A self-driving base needs a removable cover round the rear half of its lower body. 100 a year; indoor use, knocks from shoes.

Datum: the base's centre, top of its floor plate. Seen from behind, x is right, y rearward.
- Floor plate 522 × 918, corners R94. A matching front cover meets it at y 0.
- M4-threaded backing faces, leaning in 1°: at y 457, x ±160, 12 and 122 up; at x ±259, y 95 and 285, 32 up.
- Comes off rearward past a 60 mm scanner at x 207, y 405, and over bumpers 0.5 to 20.5 up: 296 long behind, to y 310 along the sides.
- Reaches under light strips 157 up, whose outer edges are at x ±240 and y 438.
- Switches stay reachable round a point 100 up, behind an 84 × 40 mm hatch. Its four 6 mm magnets (±34.5, ±12.5) pass through the cover and hold on the steel plate behind.
- Rating plate: 2 mm rivets at x ±33, 32 and 68 up.
- Passes a 570 mm tunnel.

A half-metre shell at 100 a year suits vacuum forming: one hollow tool, which gives the visible outside its size. I use ABS walls of 3 mm with 1° draft, so that they lie flat on the leaning backing faces, and an 8 mm radius round the top. The draw, 155 mm deep, stretches the sheet to about twice its area, so it starts 6 mm thick.

The top is cut back to a ledge 21 mm wide. Its edge lies 2 mm inside the light strips' edge, so no gap shows, and the open middle lets the cover slide away. The ledge would catch the scanner in the corner. There the router cuts a slot 64 mm wide, lengthened 40 mm forward.

Notches in the lower rim reach 21.5 mm up, 1 mm over the bumpers, so these stay on the chassis during service. The rim itself starts 0.5 mm above the floor plate.

Eight 4.5 mm holes take M4 screws. A 76 × 32 mm window just holds the magnets' pattern and gives access to the switches, and four 2.1 mm holes take the rivets.

CAD program (CadQuery, mm):

```python
"""Rear cover. The origin is the brief's datum, but y runs forward here, so the cover lies at negative y."""

import math
import cadquery as cq

BASE_L, BASE_W, BASE_R = 920, 524, 95
FLOOR_Z, FLOOR_T = 24, 4
FLOOR_TOP = FLOOR_Z + FLOOR_T
COVER_TOP = 183
COVER_H = COVER_TOP - FLOOR_TOP
WALL, DRAFT, EDGE_R, SEAM = 3, 1, 8, 1
LEDGE_IN = 24
WAIST_IN = 57
WAIST_X, WAIST_Y = BASE_W / 2 - WAIST_IN, BASE_L / 2 - WAIST_IN
SCANNER_X, SCANNER_Y = WAIST_X + 2, WAIST_Y + 2  # at the corner, so that the scanner looks along two sides
SCANNER_D = 60
HATCH_Z = 128
SWITCH_WINDOW = (76, 32)
RATING_PLATE = (74, 44)
RATING_Z = 78
RIVET_D = 2
RIVET_IN = 4
END_BUMPER_L = 296
SIDE_BUMPER_L = 620
BUMPER_H = 20
BUMPER_UP = 10.5
BUMPER_NOTCH_H = BUMPER_UP + BUMPER_H / 2 + 1
END_SCREWS = [(x, y) for x in (-160, 160) for y in (12, 122)]
SIDE_SCREW_YS, SIDE_SCREW_UP = (95, 285), 32
CLEAR = {3: 3.4, 4: 4.5, 5: 5.5, 6: 6.6, 8: 9}
LEAN_COS, LEAN_SIN = math.cos(math.radians(DRAFT)), math.sin(math.radians(DRAFT))
END_FACE = cq.Plane((0, -BASE_L / 2, 0), (1, 0, 0), (0, -LEAN_COS, LEAN_SIN))
SIDE_FACE = cq.Plane((BASE_W / 2, 0, 0), (0, 1, 0), (LEAN_COS, 0, LEAN_SIN))
OTHER_SIDE_FACE = cq.Plane((-BASE_W / 2, 0, 0), (0, -1, 0), (-LEAN_COS, 0, LEAN_SIN))


def four(x, y):
    return [(x, y), (x, -y), (-x, -y), (-x, y)]


def pair(x, y):
    return [(x, y), (-x, y)]


def drill(face, spots, d, depth):
    """Pins that start 1 outside the face and run inward."""
    return cq.Workplane(face).workplane(offset=1).pushPoints(spots).circle(d / 2).extrude(-depth)


def rounded(size, r):
    return cq.Sketch().rect(*size).vertices().fillet(r)


def plan(inset):
    """The base's outline, set in all round."""
    return rounded((BASE_W - 2 * inset, BASE_L - 2 * inset), BASE_R - inset)


def drafted_body(height, inset=0, beyond=0):
    """Solid form of a cover: rim at z = 0, closed end at height."""
    return (
        cq.Workplane("XY", origin=(0, 0, -beyond))
        .placeSketch(plan(inset - beyond * LEAN_SIN / LEAN_COS))
        .extrude(height - inset + beyond, taper=DRAFT)
        .faces(">Z")
        .edges()
        .fillet(EDGE_R - inset)
    )


def bumper_notches():
    """Places and sizes of the cuts in a cover's rim, by which it slides off over the bumpers."""
    across = 11
    return [((0, WALL / 2 - BASE_L / 2), (END_BUMPER_L + 2, across))] + [(spot, (across, SIDE_BUMPER_L / 2 + 12)) for spot in pair(BASE_W / 2 - WALL / 2, 5 - SIDE_BUMPER_L / 4)]


RATING_RIVETS = four(RATING_PLATE[0] / 2 - RIVET_IN, RATING_PLATE[1] / 2 - RIVET_IN)
WALL_RIVETS = [(x, y + RATING_Z - FLOOR_TOP) for x, y in RATING_RIVETS]

# The rear half, clear of the seams
rear = cq.Workplane("XY", origin=(0, -SEAM / 2, SEAM / 2)).box(BASE_W + 20, BASE_L, COVER_H + 20, centered=(True, False, False)).translate((0, -BASE_L, 0))
cover = drafted_body(COVER_H).cut(drafted_body(COVER_H, WALL, 1)).intersect(rear)

top = cq.Workplane("XY", origin=(0, 0, COVER_H))
cover = cover.cut(top.placeSketch(plan(LEDGE_IN)).extrude(-EDGE_R))
cover = cover.cut(
    top.center(SCANNER_X, 20 - SCANNER_Y)
    .slot2D(40 + SCANNER_D + 4, SCANNER_D + 4, 90)  # the cover slides off past the scanner
    .extrude(-EDGE_R)
)
cover = cover.cut(
    cq.Workplane("XZ", origin=(0, -BASE_L / 2, HATCH_Z - FLOOR_TOP))
    .placeSketch(rounded(SWITCH_WINDOW, 4))
    .extrude(-10)
)
for spot, size in bumper_notches():
    cover = cover.cut(cq.Workplane("XY", origin=(*spot, 0)).placeSketch(rounded(size, 3.2)).extrude(BUMPER_NOTCH_H))

cover = cover.cut(drill(END_FACE, END_SCREWS, CLEAR[4], WALL + 2))
cover = cover.cut(drill(END_FACE, WALL_RIVETS, RIVET_D + 0.1, WALL + 2))
for face, way in ((SIDE_FACE, -1), (OTHER_SIDE_FACE, 1)):
    cover = cover.cut(drill(face, [(way * y, SIDE_SCREW_UP) for y in SIDE_SCREW_YS], CLEAR[4], WALL + 2))

result = cover
```
